A servo reads its output angle from a disc magnet, 6 mm across and 1.5 mm thick, magnetised across its diameter. Design the part that holds it on the rear end of the steel output shaft.

The shaft's end has a 3 mm bore, 3 mm deep, left slightly uneven by hardening. A 2.5 mm hole continues beyond it. The encoder chip's face is 3.2 mm behind the shaft's end, and should see the magnet across a gap of about 0.9 mm. The part turns inside a fixed opening 11 mm across, at 75 rpm, with no load but its own weight. The steel shouldn't touch the magnet and draw off its field. 5,000 a year.

Brass is non-magnetic and turns quickly, which settles the material. C360 bar is turned on the stem and outside first; then the part is held by its stem in a collet for the cup.

The stem is 2.95 mm in a 3 mm bore that hardening leaves uneven, so it is bonded rather than pressed. It is 2.6 mm long and doesn't bottom in the 3 mm bore.

The cup's floor is 0.8 mm thick and keeps the magnet off the steel. Floor and magnet together are 2.3 mm, which leaves the 0.9 mm gap to the chip. The cup is 1.2 mm deep, so the magnet stands 0.3 mm proud of its rim. Its bore is 6.05 mm, for glue, and its outside 7.4 mm, well clear of the 11 mm opening.

A 1.5 mm hole runs right through. It lets air out as the magnet is bonded in.

The model, in build123d:

```python
"""Magnet carrier."""

from build123d import *

EDGE = 0.2
MOUTH = 0.1  # the lead-in at the stem's end takes this off its radius
OUTPUT_AT = (0, 0)
LEAD_IN = 0.3
STEM_D = 3
STEM_LENGTH = 2.6
CARRIER_BORE = 1.5  # vents the cup as the magnet is bonded in
MAGNET_D = 6
GLUE_GAP = 0.05
CARRIER_D, CARRIER_FLOOR, CARRIER_CUP = 7.4, 0.8, 1.2


def section(points):
    """Half a section about Z, from (diameter, z) points."""
    with BuildSketch(Plane.XZ) as half:
        Polygon(*[(d / 2, z) for d, z in points], align=None)
    return half.sketch


def turned(points):
    with BuildPart() as round_body:
        revolve(section(points), Axis.Z)
    return round_body.part


def seat(d, depth, mouth=EDGE):
    return turned([(0, 0), (d + 2 * mouth, 0), (d, -mouth), (d, -depth), (0, -depth)])


def from_rear(z, *places):
    return [Location((x, y, z), (180, 0, 0)) for x, y in places]


def carrier_profile():
    """(diameter, z) from the stem's end to the cup's rim; z = 0 lies on the output shaft's end."""
    stem = STEM_D - GLUE_GAP
    return [(stem - 2 * MOUTH, STEM_LENGTH), (stem, STEM_LENGTH - LEAD_IN), (stem, 0), (CARRIER_D, 0), (CARRIER_D, -CARRIER_FLOOR - CARRIER_CUP)]


rim = -CARRIER_FLOOR - CARRIER_CUP
with BuildPart() as carrier:
    revolve(section([(0, STEM_LENGTH), *carrier_profile(), (0, rim)]), Axis.Z)
    with Locations(from_rear(rim, OUTPUT_AT)):
        add(seat(MAGNET_D + GLUE_GAP, CARRIER_CUP), mode=Mode.SUBTRACT)
    Hole(CARRIER_BORE / 2)

result = carrier.part
```
